- Carries the tyre of a small robot's drive wheel and fixes it to the motor's shaft.
- Measured from the gearbox's side face, the wheel's middle plane lies 20.5 mm out.
- Shaft: 5.4 mm diameter, 9 mm long, with 3.7 mm across two flats from 0.7 mm outward. 
- Bolt heads stand 5.4 mm out of the same face, 22 mm from the shaft axis.
- Tyre: rubber, 65 × 27 mm, stretched on without glue. Relaxed, its two beads and a middle web measure 47.4 mm inside; the beads' outer faces are about 24 mm apart. Outside them it seats at 50.3 mm.
- Loads: 6.6 N on the tyre, 0.1 N m of torque.
- Pupils push the wheel on by hand, and it has to stay there.
- Needed: 20,000 a year, indoors.

Moulded ABS suits 20,000 a year and gives the shaft socket, spokes and tyre seat in one piece.

The barrel is 48.6 mm in diameter, which stretches the beads by 2.5%. Lips of 51.5 mm keep the tyre from walking off. The channel between them is an undercut, so the mould has two slides.

The rim is 27 mm wide and its inner edge passes the bolt heads by 1.6 mm. The shaft ends well short of the middle plane, so an 8.6 mm hub reaches inboard to meet it. At the shaft's end it carries 6.6 N × 11.5 mm = 76 N mm, under 2 MPa. A 3 mm core hole keeps the solid part of the hub from becoming a thick lump.

Five spokes, hollow behind, join hub and barrel with walls of about 1.5 mm.

The flats drive. Two crush ribs, 6 mm long, hold by 0.2 mm of grip: about 45 N to push on, an estimate to be tested.

The part in build123d (millimetres):

```python
"""Rim. Origin in the wheel's middle plane, the spokes toward +z."""

from math import cos, degrees, radians, sin, sqrt, tan
from build123d import *

DRAFT = 1  # degrees, on moulded walls
FINE_DRAFT = 0.6  # degrees, on cores and seats
LEAD_IN = 0.3  # the socket's mouth is wider by this on each side
EDGE_R = 0.8  # on moulded edges that show
TRACK = 125
RIM_D = 51.5
RIM_W = 27
RIM_LIP, RIM_LIP_R = 1.3, 0.5
RIM_STEP_D, RIM_STEP = 48, 0.5  # the ring sunk inside the outer lip
RIM_LEAN = 0.2  # of the lips' inner faces, the bore's mouth and the centre cap
BARREL_D = 48.6
RIM_WALL = 1.5
LEDGE_D = 42
SPOKES = 5
SPOKE_FACE = 12  # from the wheel's middle plane
SPOKE_BACK = 6
SPOKE_TIP_W = 4.8
SPOKE_ROOT_R = 11
SPOKE_BLEND, SPOKE_EDGE_R = 3, 0.5
DIMPLE_AT, DIMPLE_D, DIMPLE_DEPTH = 15.5, 1.6, 0.3  # one on each spoke
DISH_D = 16
DISH_FLOOR_D = 13
HUB_D = 8.6
HUB_CORE_D = 3
HUB_CAP = 11  # top of the centre cap from the middle plane
HUB_GAP = 0.7  # between the gearbox's side and the hub
SOCKET_PLAY = 0.05  # of the socket on the shaft, in diameter and across the flats
CRUSH_RIB_D, CRUSH_GRIP = 0.6, 0.2  # a rib on each flat of the socket, and the grip across both
CRUSH_LEAD = 1.5  # the ribs' pointed ends
WHEEL_RIB_L = 6
BOX_T = 18.8
SHAFT_D, SHAFT_FLAT, SHAFT_OUT = 5.4, 3.7, 9
SHEET = 3
WAIST_W = 90
BOX_X = WAIST_W / 2 - SHEET - BOX_T / 2
SHAFT_END = BOX_T / 2 + SHAFT_OUT
HUB_END = BOX_X + BOX_T / 2 + HUB_GAP - TRACK / 2
SOCKET_FLOOR = BOX_X + SHAFT_END - TRACK / 2
UP = (Align.CENTER, Align.CENTER, Align.MIN)
DOWN = (Align.CENTER, Align.CENTER, Align.MAX)


def polar(r, angle):
    return r * cos(radians(angle)), r * sin(radians(angle))


def both_edges(x, y):
    return [(x, y), (x, -y)]


def flatted(d, flats, level=0):
    """A circle with two flats that face +y and -y."""
    with BuildSketch(Plane.XY.offset(level), mode=Mode.PRIVATE) as section:
        Circle(d / 2)
        Rectangle(d + 1, flats, mode=Mode.INTERSECT)
    return section.sketch


def core_pin(d, tip, root):
    """A moulded hole along z, of diameter d at the level tip and wider by its draft at the level root."""
    with BuildPart(Plane((0, 0, tip), z_dir=(0, 0, root - tip)), mode=Mode.PRIVATE) as pin:
        Cone(d / 2, d / 2 + abs(root - tip) * tan(radians(FINE_DRAFT)), abs(root - tip), align=UP)
    return pin.part


def shaft_socket(mouth, depth, rib_length):
    """The room for the standard TT shaft, from the level mouth upward: the flats drive, and two pointed crush ribs at its far end hold."""
    def section(level, play):
        return flatted(SHAFT_D + play, SHAFT_FLAT + play, level)

    ribs = mouth + depth - rib_length
    wide = SOCKET_PLAY + 2 * (ribs - mouth) * tan(radians(FINE_DRAFT))
    with BuildPart(mode=Mode.PRIVATE) as socket:
        loft([section(mouth, wide + 2 * LEAD_IN), section(mouth + 2 * LEAD_IN, wide), section(ribs, SOCKET_PLAY)], ruled=True)
        extrude(section(ribs, SOCKET_PLAY), rib_length)
        with Locations([(x, y, ribs) for x, y in both_edges(0, (SHAFT_FLAT - CRUSH_GRIP + CRUSH_RIB_D) / 2)]):
            Cylinder(CRUSH_RIB_D / 2, rib_length, align=UP, mode=Mode.SUBTRACT)
            Cone(CRUSH_RIB_D / 6, CRUSH_RIB_D / 2, CRUSH_LEAD, align=DOWN, mode=Mode.SUBTRACT)
    return socket.part


def spoke_star(inset):
    tip_r = BARREL_D / 2 - RIM_WALL / 2
    with BuildSketch(Plane.XY.offset(SPOKE_BACK), mode=Mode.PRIVATE) as star:
        spread = degrees(SPOKE_TIP_W / 2 / tip_r)
        Polygon(*[polar(r, 360 * k / SPOKES + angle) for k in range(SPOKES)
                  for r, angle in ((tip_r, -spread), (tip_r, spread), (SPOKE_ROOT_R, 180 / SPOKES))], align=None)
        fillet([v for v in star.vertices() if sqrt(v.X ** 2 + v.Y ** 2) < SPOKE_ROOT_R + 1], SPOKE_BLEND)
        if inset:
            offset(amount=-inset, kind=Kind.INTERSECTION)
    return star.sketch


edge, barrel, lip = RIM_W / 2, BARREL_D / 2, RIM_D / 2
bore, floor, lean = barrel - RIM_WALL, SPOKE_BACK + RIM_WALL, tan(radians(FINE_DRAFT))
with BuildPart() as rim:
    extrude(spoke_star(0), SPOKE_FACE - SPOKE_BACK)
    draft(rim.faces().sort_by(Axis.Z)[1:-1], Plane.XY.offset(SPOKE_BACK), DRAFT)
    fillet(rim.faces().sort_by(Axis.Z)[-1].edges(), SPOKE_EDGE_R)
    with BuildSketch(Plane.XZ) as section:  # barrel with two lips and the ledge behind the spokes
        Polygon((LEDGE_D / 2, SPOKE_BACK), (bore, SPOKE_BACK), (bore + lean * (edge + SPOKE_BACK), -edge), (lip, -edge),
                (lip, RIM_LIP - edge), (barrel, RIM_LIP + RIM_LEAN - edge), (barrel, edge - RIM_LIP - RIM_LEAN), (lip, edge - RIM_LIP),
                (lip, edge), (RIM_STEP_D / 2 + RIM_LEAN, edge), (RIM_STEP_D / 2, edge - RIM_STEP), (bore + RIM_STEP, edge - RIM_STEP),
                (bore + RIM_LEAN / 2, SPOKE_FACE + RIM_STEP), (bore, floor), (LEDGE_D / 2 + RIM_LEAN / 2, floor), align=None)
        fillet(section.vertices().group_by(Axis.Y)[-1], RIM_LIP_R)
    revolve(axis=Axis.Z)
    extrude(spoke_star(RIM_WALL), SPOKE_FACE - floor, taper=DRAFT, mode=Mode.SUBTRACT)  # the spokes are hollow behind
    with Locations((0, 0, SPOKE_FACE)), PolarLocations(DIMPLE_AT, SPOKES):
        Cone(DIMPLE_D / 2 - DIMPLE_DEPTH, DIMPLE_D / 2, DIMPLE_DEPTH, align=DOWN, mode=Mode.SUBTRACT)
    with Locations((0, 0, SPOKE_BACK)):  # dish round the centre cap
        Cone(DISH_FLOOR_D / 2 + RIM_WALL / 2, DISH_D / 2 + RIM_WALL / 2, SPOKE_FACE - floor, align=UP)
    with Locations((0, 0, floor)):
        Cone(DISH_FLOOR_D / 2, DISH_D / 2, SPOKE_FACE - floor, align=UP, mode=Mode.SUBTRACT)
    with BuildSketch(Plane.XZ) as section:  # hub and centre cap
        Polygon((0, HUB_END), (HUB_D / 2 - lean * (SPOKE_BACK - HUB_END), HUB_END), (HUB_D / 2, SPOKE_BACK), (HUB_D / 2, floor),
                (HUB_D / 2 - RIM_LEAN, HUB_CAP), (0, HUB_CAP), align=None)
        fillet(section.vertices().group_by(Axis.Y)[-1].sort_by(Axis.X)[-1], EDGE_R)
    revolve(axis=Axis.Z)
    add(shaft_socket(HUB_END, SOCKET_FLOOR - HUB_END, WHEEL_RIB_L), mode=Mode.SUBTRACT)
    add(core_pin(HUB_CORE_D, HUB_CAP - RIM_WALL, SOCKET_FLOOR), mode=Mode.SUBTRACT)

result = rim.part
```
